An outer wing plugs onto a UAV's centre wing with this member, which stays in the outer wing. It carries all the bending there: 250 N m at 3 g. Users slide the wing on and off in the field, sometimes with dust about.

Distances run outboard from the aircraft's centre, along the member's axis. The joint is at 524 mm. Inboard of it lies a bare aluminium sleeve with a 30.1 mm bore, open from 224 to 524 mm. Outboard, from 530 to 817 mm, the member is glued into wooden beds of 15 mm radius, and a rib closes the space at 817 mm. An M4 screw comes up from below at 260 mm and must keep the wing from sliding off. The member's angle about its axis isn't held closely when it is glued.

Two to an aircraft makes 200 a year.

The sleeve fixes the outside, and bending at the joint sets the wall. A 7075-T6 tube 29.9 mm outside and 26 mm inside has a modulus of 1,124 mm³, so 250 N m gives 222 MPa, under half of yield. With a bore of 28 mm it would reach 250,000 / 606 = 412 MPa, too close to yield near 500.

It is 590 mm long: 297 mm in the sleeve, and the rest across the joint and in the beds. The long engagement keeps the side forces on the sleeve low.

Drawn tube isn't round or exact enough to slide without binding or rattling, so the sawn length is ground to 29.9 mm. The last 5 mm taper by 0.4 mm a side to find the sleeve.

Bare aluminium galls in an aluminium sleeve, the sooner with dust between them, so the tube is given a hard-anodised coat 0.025 mm thick, after grinding and slotting. Half of the coat grows outward, so the tube comes to 29.925 mm and 0.175 mm is left in the bore. The other half comes out of the metal, inside and outside, which brings the 222 MPa to 225. A hard coat can also halve the fatigue strength of 7075, from about 160 MPa to 80. Gusts of half a g either way swing the stress by 38 MPa about the 75 MPa of level flight, which the coated tube still bears. The coat is left unsealed, so that the glue grips it in the beds.

The lock screw enters a slot 33 mm from the inner end. It is 4.6 mm wide along the tube, so the wing can hardly shift, but 10 mm across it, so a small error in the glued angle doesn't matter.

The part in CadQuery (millimetres):

```python
"""Wing joiner. A ground tube along z that tapers toward z = 0; the lock screw's tip enters its slot from +x.

z = 0 is the inner end, 227 mm from the aircraft's centre; z runs outboard, and +x points down in the wing.
Sizes are those before hard anodising, which adds 0.025 mm to the outside diameter.
"""

import cadquery as cq

PLY = 3
PLATE_PLY = 6
JOINT_Y = 524
TIP_Y = 2212
WING_RIBS = ((JOINT_Y + 3, PLATE_PLY), (610, PLY), (820, PLATE_PLY), (1090, PLY), (1370, PLY), (1650, PLY), (1930, PLY), (TIP_Y - 1.5, PLY))
JOINER = (30, 2, 590)
GROUND, LEAD_IN = 0.1, (0.4, 5)  # taken off each sliding diameter; depth and length of a tube's tapered end
LOCK_Y = 260
LOCK_SLOT = (10, 4.6)
OUTER_SPAR_YS = (JOINT_Y + PLATE_PLY, TIP_Y - PLY)
BOX_YS = (OUTER_SPAR_YS[0], WING_RIBS[2][0] - WING_RIBS[2][1] / 2)  # here the outer spar is a box round the joiner
JOINER_Y = BOX_YS[1] - JOINER[2]


def ground_profile(size):
    r = (size[0] - GROUND) / 2
    return [(r - LEAD_IN[0], 0), (r, LEAD_IN[1]), (r, size[2])]


slot = LOCK_Y - JOINER_Y

d, wall, length = JOINER
tube = (
    cq.Workplane("XZ")
    .polyline([(d / 2 - wall, 0), *ground_profile(JOINER), (d / 2 - wall, length)])
    .close()
    .revolve(360, (0, 0), (0, 1))
)
lock_slot = cq.Workplane("YZ").center(0, slot).slot2D(*LOCK_SLOT).extrude(d)

result = tube.cut(lock_slot)
```
